This cross member ties the two long sides of a lift table's deck together and also carries two stack sensors.

It fits between the sides, which are 1,320 mm apart inside, 100 mm deep and 50 mm wide. An 8 mm plate, on which the lifting gear bears, is welded along one flank; its top lies 10 mm below the top of the sides. On the other flank sit two sensor holders, each with two M4 screws 24 mm apart. The holders' middles are 110 and 570 mm from the member's near end, and their screws 26 mm below the top of the sides.

With the deck fully raised, the lifting gear supports it 444 and 1,265 mm from the near end, and each side then presses down with up to 3 kN on its end. It works indoors, in wood dust. Sixty a year.

At full height the near end is a cantilever. The side's middle lies 25 mm beyond the end, so the lever is 469 mm and the moment 3 x 0.469 = 1.4 kN m. A tube of 80 x 50 x 4 mm has a section modulus of 19.6 cm³, which gives 72 MPa without counting the plate. S235 carries that easily.

At 80 mm high, the tube lies 10 mm inside the sides at top and bottom. Its top is flush with the plate, and there is room for a weld all round each end.

It is sawn to 1,320 mm. Four M4 threads go straight into the 4 mm wall, over five turns each, which is enough for a light sensor holder. They lie 16 mm below the tube's top, on the flat of the flank. A 5 mm hole in the underside lets hot air out while the ends are welded shut.

The model, in build123d:

```python
"""Deck sensor tube. The origin is its middle; x runs along it, with the near end at -660, z is up, and the sensors' flank looks to -y.

DECK_SENSORS_Y counts from the outer face of the near side, 50 mm before the tube's near end."""

from build123d import *

UP, DOWN, RIGHT, LEFT, BACK, FRONT = (0, 0, 1), (0, 0, -1), (1, 0, 0), (-1, 0, 0), (0, 1, 0), (0, -1, 0)
DECK_W = 1420
DECK_TOP = 500
TUBE_W = 50
TUBE_H = 100
TUBE_R = 6
CROSS_WALL = 4
BAY_DROP = 10
BAY_L = DECK_W - 2 * TUBE_W
DECK_SENSORS_Y, DECK_SENSOR_Z = (160, 620), DECK_TOP + 5
VENT_D = 5
HOLDER_FOOT = 45
HOLDER_BOLTS = 24
HOLDER_EDGE = 14


def on(x, y, z, way=UP, along=None):
    """A place whose own z points that way, and whose own x points along."""
    return Location(Plane((x, y, z), x_dir=along or (BACK if way in (LEFT, RIGHT) else RIGHT), z_dir=way))


def pair(gap, middle=0):
    return [middle - gap / 2, middle + gap / 2]


def drill(d, mouths, depth, way=UP):
    """Holes into the face that looks that way."""
    with Locations(*[on(*mouth, way) for mouth in mouths]):
        Cylinder(d / 2, depth, align=(Align.CENTER, Align.CENTER, Align.MAX), mode=Mode.SUBTRACT)


def box_section(width, height, wall, corner):
    with BuildSketch(Plane.YZ) as section:
        RectangleRounded(width, height, corner)
        RectangleRounded(width - 2 * wall, height - 2 * wall, corner - wall, mode=Mode.SUBTRACT)
    return section.sketch


height = TUBE_H - 2 * BAY_DROP
wall = CROSS_WALL
sensors = DECK_SENSORS_Y

z = DECK_SENSOR_Z - HOLDER_FOOT + HOLDER_EDGE - (DECK_TOP - TUBE_H / 2)
with BuildPart() as tube:
    extrude(box_section(TUBE_W, height, wall, TUBE_R), amount=BAY_L / 2, both=True)
    drill(VENT_D, [(0, 0, -height / 2)], wall, DOWN)
    for y in sensors:
        drill(4, [(x, -TUBE_W / 2, z) for x in pair(HOLDER_BOLTS, y - DECK_W / 2)], wall, FRONT)

result = tube.part
```
